Engine cover of a narrow crawler, which comes off upward for service. Datum: centre line (x), grille (y = 0), ground (z = 0).

- Two bows carry it at y = 85 and 560. Their flat tops are at z = 1,128, x up to ±233, then fall at 45 degrees. Fixings are M8, at x = ±175; the front pair also holds the work lights, whose leads come up at y = 140.
- Side doors end at z = 1,049, with outer faces at x = ±300. Ahead of them, up to y = 215, corner panels flush with them end at z = 1,051.
- Roll bar sockets and their posts stand from y = 652 to 795, with inner faces at x = ±242 on the sockets and ±250 on the posts. A clamp knob, 52 mm across, sticks out ahead of each socket to y = 605, at x = ±275, z = 1,232.
- A lamp strip sloping at 35 degrees hangs from the front edge on five M5 screws at y = 31, z = 1,112, x = -210, -140, 70, 140 and 210.
- An instrument box hangs on the rear face by four M6 screws, at x = ±100, z = 1,035 and 1,090. It weighs 5 kg, with its centre of mass at y = 870.
- The pump cover behind is at z = 768. For the harness it is cut out behind the hood, x up to ±230, back to y = 905.
- Rain, vibration. 25 a year.

At 25 a year a pressed hood can't pay for its tool, so this one is a single blank of 2 mm DC01, laser-cut and folded, with two steel angles welded under its tail. Six bends make a flat top, two 45 degree shoulders with short skirts, a front slope at 35 degrees and a rear wall.

The shoulders follow the bows, and the skirts end at z = 1,052, 3 mm above the doors and 1 mm above the corner panels. Shoulders and skirts stop at y = 650. Behind that the hood narrows to 472 mm, which passes between the sockets with 6 mm on each side, so it lifts straight up once the roll bar, its socket bolts and its two clamp knobs are out.

The rear wall screens the engine bay down to z = 771, 3 mm above the pump cover, and carries the instrument box. It doesn't seal the bay: 14 mm stays open beside each post, and the pump cover's cut-out lies right behind it, so rain can get in there.

The sheet alone would be too weak for that box. Behind y = 650 it is flat, 472 x 2 mm, with a section modulus of 315 mm³. Box, wall and tail load it with 15 N m, which would be 48 MPa at rest and 145 MPa in a jolt of 3 g, and DC01 may yield from 140. So a 30 x 30 x 3 steel angle is welded under each side edge of the tail, from y = 590 to the rear wall, and to that wall. The two angles alone have 1,300 mm³, which brings it down to 12 MPa at rest and 36 MPa in the jolt. They start clear of the bow and run 60 mm under the shouldered part, which takes the load over from them. They stand 3 mm in from the edge, so that their welds don't narrow the gap to the sockets, and the welds are short runs, so that the sheet stays flat. Where shoulders meet the front slope, the flanges are mitred and the corner is relieved so that the folds don't tear.

About 0.69 m² of sheet and the two angles weigh 11 kg. The edges are brushed, since hands lift it there, and it is powder-coated.

The part in build123d (millimetres):

```python
"""Hood."""

from math import cos, dist, radians, sin, sqrt, tan
from build123d import *

SIDES = (1, -1)
LEFT = (1, 0, 0)
BACK = (0, 1, 0)
UP = (0, 0, 1)
CLEAR = {3: 3.4, 4: 4.5, 5: 5.5, 6: 6.6, 8: 9, 10: 11, 12: 13.5, 16: 17.5}
EDGE_BREAK = 0.3  # on the cut edges of both faces
BODY_HALF = 300
POST_Y = (715, 795)
SOCKET_Y = 652
BOW_YS = (85, 560)
HOOD_T, HOOD_TOP, HOOD_SHOULDER, HOOD_SKIRT, BROW_Z, BROW_ANGLE = 2, 1130, 1072, 1052, 1090, 35
HOOD_HALF = BODY_HALF - (HOOD_TOP - HOOD_SHOULDER)
BROW_Y = (HOOD_TOP - BROW_Z) / tan(radians(BROW_ANGLE))
BROW_SCREW = 32
STIFFENER_Y, STIFFENER_SIZE, STIFFENER_T = 590, 30, 3  # steel angles under the tail, from behind the bow
LAMP_XS = (-210, -140, 70, 140, 210)
LIGHT_X = 175
LEAD_Y = 140
LEAD_HOLE = 12
BAY_TOP = 768
DASH_SCREWS = [(s * 100, z) for s in SIDES for z in (1035, 1090)]
CUT = Mode.SUBTRACT


def across(axis, at):
    return {"x": Plane.YZ.offset(at), "y": Plane.XZ.offset(-at), "z": Plane.XY.offset(at)}[axis]


def along(axis):
    return {"x": LEFT, "y": BACK, "z": UP}[axis]


def outline(plane, corners):
    """A sketch of one closed outline."""
    area = sum(a[0] * b[1] - a[1] * b[0] for a, b in zip(corners, [*corners[1:], corners[0]]))
    with BuildSketch(plane) as sketch:
        Polygon(*[c[:2] for c in (corners if area > 0 else corners[::-1])], align=None)
        for radius in sorted({c[2] for c in corners if len(c) > 2 and c[2]}):
            spots = [c[:2] for c in corners if c[2:] == (radius,)]
            fillet([v for v in sketch.vertices() if any(dist((v.X, v.Y), spot) < 1e-4 for spot in spots)], radius)
    return sketch.sketch


def oblong(u0, u1, v0, v1, r=0):
    return [(u0, v0, r), (u1, v0, r), (u1, v1, r), (u0, v1, r)]


def mirrored(half):
    """An outline or path from its half."""
    return [*half, *[(-c[0], *c[1:]) for c in half[::-1]]]


def plate(axis, start, end, corners, mode=Mode.ADD):
    extrude(outline(across(axis, start), corners), end - start, dir=along(axis), mode=mode)


def circles(plane, d, centres):
    with BuildSketch(plane) as sketch:
        with Locations(*centres):
            Circle(d / 2)
    return sketch.sketch


def bosses(axis, start, end, d, centres=((0, 0),), mode=Mode.ADD):
    extrude(circles(across(axis, start), d, centres), end - start, dir=along(axis), mode=mode)


def holes(axis, start, end, d, centres=((0, 0),)):
    bosses(axis, start, end, d, centres, CUT)


def flange(face, a, b, angle, t, r, corners):
    """A flange folded down from the edge a to b of the sheet under face; its outline runs along that edge and outward. Gives the flange's outer face."""
    start, end = face.from_local_coords(a), face.from_local_coords(b)
    edge = Plane((start + end) / 2, x_dir=end - start, z_dir=face.z_dir)
    hinge, half = Axis(edge.origin - edge.z_dir * (r + t), -edge.x_dir), (end - start).length / 2
    revolve(outline(Plane(edge.origin, x_dir=edge.x_dir, z_dir=edge.y_dir), oblong(-half, half, 0, t)), hinge, angle)
    normal = edge.z_dir * cos(radians(angle)) + edge.y_dir * sin(radians(angle))
    outer = Plane(hinge.position + normal * (r + t), x_dir=edge.x_dir, z_dir=normal)
    extrude(outline(outer, corners), t, dir=-normal)
    return outer


def setback(angle, t, r):
    return (r + t) * tan(radians(angle / 2))


def break_edges(sheet, size, open_d=0):
    """Chamfers the outline and openings of a sheet piece on both faces, and the round holes of diameter open_d, which nothing covers. Size 0 leaves it as cut."""
    if not size:
        return
    faces_at = {}
    for face in sheet.faces():
        for edge in face.edges():
            faces_at.setdefault(edge, []).append(face)
    skin, rims = list(sheet.faces().sort_by(SortBy.AREA)[-2:]), []
    for face in skin:
        for edge in face.edges():
            other = next(f for f in faces_at[edge] if f != face)
            if other.normal_at(edge @ 0.5).dot(face.normal_at(edge @ 0.5)) < 0.999:
                rims.append(edge)
            elif other not in skin:
                skin.append(other)
    chamfer([edge for edge in rims if not edge.is_closed or round(2 * edge.radius, 2) == open_d], size)


BROW = Plane((0, BROW_Y, HOOD_TOP), x_dir=LEFT, z_dir=(0, -sin(radians(BROW_ANGLE)), cos(radians(BROW_ANGLE))))
edge = EDGE_BREAK

r, tail, relief = 3, HOOD_HALF - 6, 5
side, brow, rear = HOOD_HALF - setback(45, HOOD_T, r), BROW_Y + setback(BROW_ANGLE, HOOD_T, r), POST_Y[1] - r
end, drop = SOCKET_Y - 2, HOOD_TOP - BROW_Z
slope = (HOOD_TOP - HOOD_SHOULDER) * sqrt(2) - 2 * setback(45, HOOD_T, r)
skirt = HOOD_SHOULDER - HOOD_SKIRT - setback(45, HOOD_T, r)
top = across("z", HOOD_TOP)
with BuildPart() as part:
    plate("z", HOOD_TOP - HOOD_T, HOOD_TOP, mirrored([(side - relief, brow), (side - relief, brow + relief), (side, brow + relief), (side, end), (tail, end), (tail, rear)]))
    half, middle = (end - brow - relief) / 2, (end + brow + relief) / 2
    for s in SIDES:  # shoulders, mitred to the brow, and their skirts
        a, b = [(s * side, end), (s * side, brow + relief)][::s]
        shoulder = flange(top, a, b, 45, HOOD_T, r, [(s * u, v) for u, v in [(-half, 0), (half, 0), (half, 2), (half + relief + 3, 2), (middle - 1, drop * sqrt(2)), (middle - 1, slope), (-half, slope)]])
        a, b = [(-s * half, slope), (s * (middle - 1), slope)][::s]
        flange(shoulder, a, b, 45, HOOD_T, r, oblong((1 - end) / 2, (end - 1) / 2, 0, skirt))
    reach = drop / sin(radians(BROW_ANGLE)) - setback(BROW_ANGLE, HOOD_T, r)
    flange(top, (side - relief, brow), (relief - side, brow), BROW_ANGLE, HOOD_T, r, mirrored([(side - relief, 0), (side - relief, 2), (side + 1, 2), (HOOD_HALF + drop - 2, reach)]))
    flange(top, (-tail, rear), (tail, rear), 90, HOOD_T, r, oblong(-tail, tail, 0, HOOD_TOP - BAY_TOP - 8))
    holes("z", HOOD_TOP - HOOD_T, HOOD_TOP, CLEAR[8], [(s * LIGHT_X, y) for s in SIDES for y in BOW_YS])
    holes("z", HOOD_TOP - HOOD_T, HOOD_TOP, LEAD_HOLE, [(s * LIGHT_X, LEAD_Y) for s in SIDES])  # work light leads
    extrude(circles(BROW, CLEAR[5], [(x, -BROW_SCREW) for x in LAMP_XS]), -HOOD_T, mode=CUT)
    holes("y", POST_Y[1], POST_Y[1] + HOOD_T, CLEAR[6], DASH_SCREWS)
    break_edges(part, edge)
    under, wall, outer = HOOD_TOP - HOOD_T, POST_Y[1], tail - 3  # leaves room for the weld
    for s in SIDES:  # angles welded under the tail and to the rear wall, cut back at the fold
        plate("x", *sorted((s * outer, s * (outer - STIFFENER_T))), [(STIFFENER_Y, under - STIFFENER_SIZE), (wall, under - STIFFENER_SIZE), (wall, under - relief), (wall - relief, under), (STIFFENER_Y, under)])
        plate("x", *sorted((s * outer, s * (outer - STIFFENER_SIZE))), oblong(STIFFENER_Y, wall - relief, under - STIFFENER_T, under))

result = part.part
```
